- Upright cross member at the front of a lifting vehicle's frame. It braces the two brackets that hold the lift's crank. 150 a year.
- Datum: x from the vehicle's centre line, z from the floor. The base plate's top is at z = 33.
- Bracket A is removable, 14 mm thick and centred on x = 3. Its front edge bears on the rib up to z = 174 and has M8 threads at z = 72 and 164.
- Bracket B is permanent, from x = -60 to -48, and meets the rib up to z = 146.
- Frame walls end against the rib at x = 124 to 132 on both sides, from z = 68 to 112.
- Each bracket is pulled rearward with about 8 kN at z = 118.
- Two M12 x 1 switches look rearward at x = -13, z = 106 and 130.
- A 3 mm lead crosses at x = -92, z = 84.
- Castor openings of 160 mm diameter, centred on x = ±188 and 31 mm in front of the rib's rear face, cut into the base plate.

Everything that meets this rib meets it on a flat face or an edge, so it is one flat plate, laser-cut from 8 mm S355 and welded to the base plate, the walls and bracket B.

The top edge follows the loads. It rises to z = 174 at bracket A, so that the upper M8 sits 46 mm above the line of pull. It steps down to 146 at bracket B and to 112 at the walls.

The foot is only 220 mm wide, because beyond x = ±110 the castor openings take the base plate away. By z = 68 the rib has widened to ±132, where it covers the walls' ends.

The M12 x 1 threads are cut while the plate is still loose. The two 9 mm holes for bracket A are drilled after welding, so that they suit the finished frame. Of four 32 mm holes along z = 72, the one at x = -90 passes the lead.

The model, in build123d:

```python
"""Cross rib."""

from functools import cache
from build123d import *

CLEAR = {3: 3.4, 4: 4.5, 5: 5.5, 6: 6.6, 8: 9, 10: 11, 12: 13.5}
GROUND_CLEARANCE = 25
PLATE = 8
FLOOR = GROUND_CLEARANCE + PLATE
WALL_X = 124
WALL_HORN = (68, 112)
RIB_TOP = 174
RIB_SHOULDER = 146
RIB_FOOT = 110
CRANK_AT = (-215, 118)
BRACKET_X = -4
BRACKET_T = 14
BRACKET_MID = BRACKET_X + BRACKET_T / 2
BRACKET_TOE_SCREWS = (72, 164)
STEADY_X = -60
SWITCH_X = -13
SWITCH_RISE = (-12, 12)
SWITCH_Z = [CRANK_AT[1] + rise for rise in SWITCH_RISE]
PROXIMITY_D = 12


def drill(points, d):
    with Locations(*points):
        Hole(d / 2)


def outline(corners):
    """A sketch through corners (x, y) or (x, y, radius)."""
    with BuildSketch() as sketch:
        Polygon(*[c[:2] for c in corners], align=None)
        for x, y, radius in (c for c in corners if len(c) > 2):
            fillet(sketch.vertices().sort_by_distance((x, y, 0))[0], radius)
    return sketch.sketch


def rise(sketch, low, high, mode=Mode.ADD):
    """Extrudes a sketch of the plan between two heights."""
    extrude(sketch.moved(Location((0, 0, low))), amount=high - low, dir=(0, 0, 1), mode=mode)


@cache
def make_cross_rib():
    """It holds the toes of the crank's two brackets, and the lift's switches between them.

    It is drawn lying flat: y is the height above the floor, and z runs forward from the rear face."""
    end, (low, high) = WALL_X + PLATE, WALL_HORN
    with BuildPart() as rib:
        rise(outline([
            (-RIB_FOOT, FLOOR), (RIB_FOOT, FLOOR), (end, low), (end, high), (50, high + 10, 30), (BRACKET_MID + 12, RIB_TOP, 6), (BRACKET_MID - 12, RIB_TOP, 6),
            (STEADY_X + 30, RIB_SHOULDER, 10), (STEADY_X, RIB_SHOULDER, 4), (STEADY_X - 25, high, 20), (-end, high), (-end, low),
        ]), 0, PLATE)
        drill([(x, BRACKET_TOE_SCREWS[0]) for x in (-90, -28, 44, 90)], 32)
        drill([(BRACKET_MID, z) for z in BRACKET_TOE_SCREWS], CLEAR[8])
        drill([(SWITCH_X, z) for z in SWITCH_Z], PROXIMITY_D)
    return rib.part


result = make_cross_rib()
```
